Under each wing of a drone a small cover closes the servo's bay and must lie flush with the skin. Its recess is 52.4 x 56.4 mm, 1 mm deep, with 3.2 mm corner radii. From the recess's middle, four 2.2 mm thread-forming screws stand at x = ±21.5, y = ±23.5 mm. The servo's arm comes down through the cover at x = -18, y = 7.5 mm. It is 2 mm thick and 5.5 mm wide, turns about an axis 5 mm above the cover's inner face, and swings along y. The bay is tilted 2.3 degrees against the arm's middle position, so from square to the cover the arm goes 27.3 degrees toward -y and 22.7 degrees toward +y. Air pressure on the cover is under 2 N. It comes off whenever a servo is changed, and a mirrored recess in the other wing needs one too, so the yearly number is 120.

The recess sets a thickness of 1 mm, and the cover has to stay flat at that over up to 47 mm between screws. Aluminium 5052 sheet does, and it stands repeated removal better than thin plastic round the screw holes.

The plate is 52 x 56 mm with 3 mm corners, so it drops in with 0.2 mm all round. The screw holes are 2.5 mm.

The slot for the arm is the one real choice. At the outer face, 6 mm below the axis, the arm's edge reaches at most 6 x tan 27.3° + 2.75 / cos 27.3° = 6.2 mm from the middle. A slot 17 mm long leaves over 2 mm at each end, and 3.4 mm of width leaves 0.7 mm a side. A larger opening would only let in dirt.

It is a flat outline with no bends, so it is laser-cut without a tool, and the same piece turned over fits the other wing.

The model, in CadQuery:

```python
"""Servo cover. The origin is the middle of the arm's slot, on the outer face; the recess's middle lies at COVER_AT."""

import cadquery as cq

COVER = (52, 56)
COVER_AT = (18, -7.5)
COVER_T = 1
COVER_HOLES = [(COVER_AT[0] + i * 21.5, COVER_AT[1] + j * 23.5) for i in (-1, 1) for j in (-1, 1)]

plate = cq.Workplane("XY").moveTo(*COVER_AT).rect(*COVER).extrude(COVER_T).edges("|Z").fillet(3)
slot = cq.Workplane("XY").slot2D(17, 3.4, 90).extrude(COVER_T)
holes = cq.Workplane("XY").pushPoints(COVER_HOLES).circle(1.25).extrude(COVER_T)

result = plate.cut(slot).cut(holes)
```
